A pouch cell rides in a plastic tray in a toy drone and needs soft packing at both ends, two pieces to an end.

The gap between cell and tray wall is 1.4 mm, and it can vary by 0.25 mm because pouch cells differ in length. At its rear the cell ends in a protection strip, 18.5 mm wide and 7 mm high with rounded corners. Two leads, 1.3 mm thick, leave that end 1.25 mm each side of the centre and must pass between the pieces. Use the same piece at both ends.

The cell weighs 15.7 g. In a bump against a wall it pushes endwise with about 1 N. The pieces are placed by hand and must stay put while the cell is dropped in. Dry rooms. 400,000 pieces a year.

The packing has to stay in contact whether the cell is long or short. Foam 2 mm thick is squeezed to 1.4 mm, or by 30 %; with the gap at its widest, 1.65 mm, it is still squeezed by 0.35 mm.

Each piece is 6.5 mm wide and 7 mm high, the height of the protection strip. Centred 5.45 mm from the middle, it runs from 2.2 to 8.7 mm: clear of the leads, whose outer edges are at 1.9 mm, and within the strip's half width of 9.25 mm. Two pieces share 1 N over 91 mm², about 0.01 MPa, which is gentle on a pouch.

Self-adhesive sheet holds to the tray during loading. The outline is a plain rectangle with 0.5 mm corners, cut on a steel-rule die, and it fits either end and either side.

The model, in CadQuery:

```python
"""Battery pad."""

import cadquery as cq

PAD_W = 6.5
PAD_H = 7
PAD_T = 2
FOAM_CORNER = 0.5

result = (
    cq.Workplane("XY")
    .box(PAD_W, PAD_H, PAD_T, centered=(True, True, False))
    .edges("|Z")
    .fillet(FOAM_CORNER)
)
```
